- A guitar body's two bent sides meet at the tail. This piece ties them together from inside and supports the edges of top and back there.
- Measured from the tail's outer face and the outer face of the top:
  - the sides' inner face lies 2.5 mm in and is flat for 38 mm either side of the middle;
  - the sides' ends stop 4 mm either side of the middle, with a plastic strip between them;
  - the top's underside is 3 mm down in the middle and arched across the body to a 9 m radius;
  - the back's inner face is 105.5 mm down, and rises only 0.1 mm over the next 16 mm.
- No string or strap pulls on it. It takes knocks when the 2.1 kg guitar is stood on its tail.
- Indoors, 35 to 65% humidity.
- 20,000 a year.

With no pull to carry, this is a glue block and needs no machining beyond the saw. I make it of mahogany, 64 mm wide, which keeps it on the flat part of the sides. Each side then gets 28 mm of overlap, about 28 x 102 = 2,900 mm² of glue.

It is 16 mm thick. That gives top and back a ledge to sit on and keeps the seam from hinging when the tail is knocked.

The height follows the neighbours, about 102 mm. The lower face is sawn to the back's slight slope, so the glue line there stays even. The upper face is flat, because the top's arch falls less than 0.1 mm over half the block's width.

The model, in CadQuery:

```python
"""Tail block."""

import cadquery as cq
import math

GLUE = 0.05
BODY_L, DEPTH_TAIL, DEPTH_NECK = 480, 108, 86
TOP_T, TOP_R = 3, 9000  # arched across its width only
BACK_T, BACK_R = 2.5, 6000  # arched along its length only
SIDE_T = 2.5
BLOCK_W = 64
TAIL_BLOCK_T = 16
CHORD = cq.Vector(0, BODY_L, DEPTH_TAIL - DEPTH_NECK)
BACK_AXIS = (
    cq.Vector(0, 0, -DEPTH_TAIL)
    + CHORD * 0.5
    + cq.Vector(1, 0, 0).cross(CHORD.normalized()) * math.sqrt(BACK_R**2 - CHORD.Length**2 / 4)
)


def top_z(x, down=0):
    """Height at x of the arch that lies so far down from the top's outer face."""
    return math.sqrt((TOP_R - down) ** 2 - x * x) - TOP_R


def back_z(y, up=0):
    """Height at y of the arch that lies so far up from the back's outer face."""
    return BACK_AXIS.z - math.sqrt((BACK_R - up) ** 2 - (y - BACK_AXIS.y) ** 2)


y = SIDE_T + GLUE
thickness = TAIL_BLOCK_T

top = top_z(BLOCK_W / 2, TOP_T)
result = (
    cq.Workplane("YZ")
    .polyline([
        (y, top),
        (y, back_z(y, BACK_T)),
        (y + thickness, back_z(y + thickness, BACK_T)),
        (y + thickness, top),
    ])
    .close()
    .extrude(BLOCK_W / 2, both=True)
)
```
